- A 400 V bushing on an outdoor transformer has a brass cap on top of its porcelain. The cap wedges an oil seal onto the stem, inside a recess in the porcelain. This part closes the gap round that recess.
- Datum: the porcelain's top face, on the stem's axis.
- That face is flat from the recess's edge, 60 mm across, out to 74 mm.
- The cap is 78 mm across. Its spigot, 59.5 mm across, dips into the recess.
- With the nut tight, the cap's underside stands 4 mm above the porcelain.
- The nut must be able to press the oil seal harder later, so nothing here may stop the cap hard.
- Rain must stay out of the recess. Air is at -25 to +40 °C, and the stem is warmer under load.
- Needed: 1,200 a year.

This ring has two duties: keep rain out of the recess, and give way whenever the nut is tightened again. A rigid spacer would take the nut's force, and the oil seal below would get no more of it. So it is soft NBR.

It is 5 mm thick and is squeezed to the 4 mm gap, by 20 %. That presses it onto both faces and leaves travel for later tightening.

The 60 mm bore matches the recess's edge and passes the cap's spigot with 0.25 mm all round, so the spigot centres the ring. The outside is 74 mm, where the porcelain's flat ends. Any wider, and the rubber would hang over the rounded edge without support. The cap overhangs it by 2 mm all round.

The section is a plain rectangle, so the ring is die-cut from sheet and needs no mould.

The model, in CadQuery:

```python
"""LV cap cushion."""

import cadquery as cq

THICK_SEAL = 5
PHASE = dict(stem=42, neck=78)
STEM_RECESS_W = 9


def ring(outside, bore, height):
    return cq.Workplane("XY").circle(outside / 2).circle(bore / 2).extrude(height)


b = PHASE

result = ring(b["neck"] - 4, b["stem"] + 2 * STEM_RECESS_W, THICK_SEAL)
```
